A crank turns a pallet truck's lift into the thrust of a rod in the fork. Each side of the crank is a pair of cheeks, 46 apart; design one cheek. We build 1,200 a year.

The datum is the cross shaft's axis, with the forks lowered. The body's pivot is 160 ahead and 65 above. The rod's pin is 33 ahead and 47 below. Shaft and pins are all 22 in diameter. The crank swings through 40°.

On one cheek the rod pushes forward with 21.5 kN, which makes a moment of 1.0 kN m about the shaft. A spacer with 20 mm ends ties the two cheeks together, 64 ahead and 26 above. Two of the four cheeks also hold the end of a torque tube, 50 in outside diameter, round the shaft. The face of a heavy beam stands 29 behind the shaft and moves with it.

Three axes and a moment call for a flat triangular plate. I cut it by laser from 12.7 mm S355, with an outline drawn taut round three circles, so there are no inner corners.

At the shaft the radius is 26. That covers the torque tube's end and leaves 3 mm to the beam. A bare strip 52 deep with a 22 hole would take the 1.0 kN m at about 190 MPa, roughly half the yield. The plate also fills the angle between its two arms and is over 100 deep there, so the true stress is lower. The body's pivot gets 26 as well. Round the rod's pin 19 is enough: the pin bears 21,500 / (22 x 12.7) = 77 MPa, and tearing out toward the edge shears 2 x 15.5 x 12.7 mm at 55 MPa.

Welding would pull the bores out of line, so they are reamed afterwards, and each has a 0.8 chamfer to lead the pins in. The spacer's hole is 20.4, so that its end can pass through and be welded.

CAD program (CadQuery, mm):

```python
"""Crank plate, seen from the side with the forks lowered: x runs backward from the forks' heel, y up from the floor. The cross shaft's axis, the brief's datum, is at (-61, 108)."""

import math
import cadquery as cq

T13 = 12.7
LEAD_IN = 0.8                                           # chamfer at the mouth of a reamed bore
CRANK_PIVOT, CROSS_SHAFT, CRANK_PIN = (-221, 173), (-61, 108), (-94, 61)
CRANK_TIE = tuple(0.4 * a + 0.6 * b for a, b in zip(CRANK_PIVOT, CROSS_SHAFT))
PIN_D = 22
CROSS_NOSE = 26
TIE_ENDS = 20
EYE_END = 19


def sin(degrees):
    return math.sin(math.radians(degrees))


def cos(degrees):
    return math.cos(math.radians(degrees))


def belt(*circles):
    """The outline that is drawn taut round circles (x, y, radius), counter-clockwise."""
    runs = []
    for (x0, y0, r0), (x1, y1, r1) in zip(circles, circles[1:] + circles[:1]):
        way = math.degrees(math.atan2(y1 - y0, x1 - x0) - math.acos((r0 - r1) / math.hypot(x1 - x0, y1 - y0)))
        runs.append(((x0 + r0 * cos(way), y0 + r0 * sin(way)), (x1 + r1 * cos(way), y1 + r1 * sin(way))))
    outline = cq.Workplane("XY").moveTo(*runs[0][0])
    for (_, b), (c, _) in zip(runs, runs[1:] + runs[:1]):
        outline = outline.lineTo(*b).tangentArcPoint(c, relative=False)
    return outline.close()


plate = (
    belt((*CRANK_PIVOT, 26), (*CRANK_PIN, EYE_END), (*CROSS_SHAFT, CROSS_NOSE))
    .extrude(T13)
    .pushPoints([CRANK_PIVOT, CRANK_PIN, CROSS_SHAFT])
    .circle(PIN_D / 2)
    .cutBlind(T13)
)
plate = (
    plate.edges("%CIRCLE")
    .filter(lambda edge: abs(2 * edge.radius() - PIN_D) < 0.001)
    .chamfer(LEAD_IN)
)
plate = plate.pushPoints([CRANK_TIE]).circle((TIE_ENDS + 0.4) / 2).cutBlind(T13)

result = plate
```
